A 92 mm square fan is screwed to the flat plastic wall of a mist chamber, and the joint must not leak air or damp. The wall has an 86 mm round port on the fan's axis, and the fan's frame has a round opening of 88.2 mm.

At the corners, on 82.5 mm square, sit four blind rivet nuts. Their heads are 9 mm across and stand 0.8 mm proud of the wall, and the fan's frame bears on these heads. So the gap to be sealed is 0.8 mm, and it does not close further however hard the screws are turned. Pressure is 200 Pa at most, with humid air and traces of hydrogen peroxide. One for each chamber, 200 a year.

The rivet heads fix the gap at 0.8, so the seal has to be thicker than that and soft. Closed-cell EPDM foam 1.2 thick is squeezed by a third. That fills small unevenness in the wall without bending the fan's frame, and closed cells do not soak up damp.

The outline follows the fan, 92 square, and the bore follows the port, 86. This leaves 3 mm of foam at the middle of each side. The fan's frame is open to 88.2, so it squeezes only the outer 1.9 mm of that, which is enough for 200 Pa.

The corners are the only real decision. With a small radius the foam would lie on the rivet heads and hold the fan off them. A radius of 28 passes each head with about 0.4 to spare, and still leaves 10 mm of foam on the diagonal.

It is cut flat from sheet by laser, so it needs no tool of its own.

The model, in CadQuery:

```python
"""Fan gasket."""

import cadquery as cq

FAN_W = 92
FAN_PORT = 86
FAN_GASKET_T = 1.2


def fan_gasket_flat():
    """Its corners are cut back from the rivet nuts' heads."""
    return (
        cq.Sketch()
        .rect(FAN_W, FAN_W)
        .vertices()
        .fillet(28)
        .reset()
        .circle(FAN_PORT / 2, mode="s")
    )


result = cq.Workplane("XY").placeSketch(fan_gasket_flat()).extrude(FAN_GASKET_T)
```
